A housing is needed for a key-worked bolt on the inner face of a cupboard door, 60 a year, without press tools. Lengths run from the door's edge side and heights from the bolt's centre line: the bolt is 20 mm high and 4 mm thick, and its outer face runs 8.4 mm behind the stile's inner face; two guide posts stand at 18 and 60, a key pin at 44 and 15.5 below, a 2 mm high ward 6.5 mm to each side of that, and a leaf spring's foot lies 29 above, held at 61 and 68. The pine stile is only 64 mm wide, beyond it a floating panel must stay free, a shelf stands 18 mm behind the stile's face, and a tug on the locked door pushes the bolt toward the shelf with 40 N.

The case holds every moving part in line and passes the bolt's load to the stile. I cut it from 2 mm DC01 sheet by laser and make three bends: two long walls and a forend at the door's edge.

The plate's inside lies 12.5 mm from the stile, which is the bolt's 8.4 + 4 mm and 0.1 mm of play. With the sheet it is 14.5 mm deep, so it clears the shelf. Walls and forend reach the wood, and the screws pull metal on to wood with no spacers.

The four countersunk screw holes are at 10 and 28 mm, 22 above and below centre. All are over the stile, so the panel stays free although the case is 72 mm long. The walls stand 7 mm from the screws and keep the plate from bowing.

A window 21.2 mm high through the forend's bend lets the bolt out. Holes for posts and pins are countersunk outside, so their riveted ends finish flush. Two 3 mm holes at the far end stay empty.

CAD program (CadQuery, mm):

```python
"""Lock case. A plate with two walls and a forend bent toward the door; these bear on the stile, close beside the screws."""

import cadquery as cq

BOARD = 20
REBATE = 12
LOCK_L, LOCK_H, SHEET, BEND_R = 72, 62, 2, 2
FOREND_H = 68
WINDOW_H, WINDOW_IN, WINDOW_DEEP = 21.2, 5, 5  # for the bolt, through the forend's bend
LOCK_SCREWS = [(x, y) for x in (10, 28) for y in (-22, 22)]
SPARE_HOLES, SPARE_D = [(67, -22), (67, 22)], 3  # left empty over the floating panel
BOLT_T = 4
PLAY = 0.1
DOOR_PLAY = 0.4
LOCK_DEEP = BOARD - REBATE + DOOR_PLAY + BOLT_T + PLAY
POSTS = (18, 60)
POST_HOLE = 3.1
POST_SINK = 4.7
KEY_X = 44
KEY_Y = -15.5
WARD_R = 6.5
WARD_SINK = 3.4
WARDS = [(KEY_X + x, KEY_Y) for x in (-WARD_R, WARD_R)]
SPRING_X = 55
SPRING_Z = 6.5
RIVETS = (6, 13)
RIVET_HOLE = 2.1
WALL_Y = LOCK_H / 2 - SHEET
CLEAR = 3.2
SINK = 6


def block(x, y, z):
    """A box between two x, two y and two z."""
    middle = tuple(sum(v) / 2 for v in (x, y, z))
    return cq.Workplane("XY", origin=middle).box(*(abs(b - a) for a, b in (x, y, z)))


def countersink(body, d, sink, points):
    """Countersunk holes through the plate, from its underside."""
    underside = cq.Workplane(cq.Plane((0, 0, -SHEET), (1, 0, 0), (0, 0, -1)))
    # seen from below, y runs the other way
    return (
        body.copyWorkplane(underside)
        .pushPoints([(x, -y) for x, y in points])
        .cskHole(d, sink, 90, SHEET)
    )


def both(size):
    return -size / 2, size / 2


corner = BEND_R + SHEET

# plate and walls
inside = (
    block((corner, LOCK_L), both(2 * WALL_Y), (0, LOCK_DEEP))
    .faces("<Z").edges("|X").fillet(BEND_R)
)
case = (
    block((corner, LOCK_L), both(LOCK_H), (-SHEET, LOCK_DEEP))
    .faces("<Z").edges("|X").fillet(corner)
    .cut(inside)
)

# forend and its bend
bend = (
    cq.Workplane("XZ", origin=(corner, 0, BEND_R))
    .circle(corner)
    .circle(BEND_R)
    .extrude(LOCK_H / 2 - corner, both=True)
    .intersect(block((0, corner), both(LOCK_H), (-SHEET, BEND_R)))
)
case = (
    case.union(bend)
    .union(block((0, SHEET), both(FOREND_H), (BEND_R, LOCK_DEEP)))
    .cut(block((0, WINDOW_IN), both(WINDOW_H), (-SHEET, WINDOW_DEEP)))
)

# holes
case = countersink(case, CLEAR, SINK, LOCK_SCREWS)
case = countersink(case, POST_HOLE, POST_SINK, [(x, 0) for x in POSTS] + [(KEY_X, KEY_Y)])
case = countersink(case, RIVET_HOLE, WARD_SINK, WARDS)
case = case.copyWorkplane(cq.Workplane("XY")).pushPoints(SPARE_HOLES).hole(SPARE_D, SHEET)
case = (
    case.copyWorkplane(cq.Workplane("XZ", origin=(SPRING_X, WALL_Y, SPRING_Z)))
    .pushPoints([(x, 0) for x in RIVETS])
    .hole(RIVET_HOLE, SHEET)
)

result = case
```
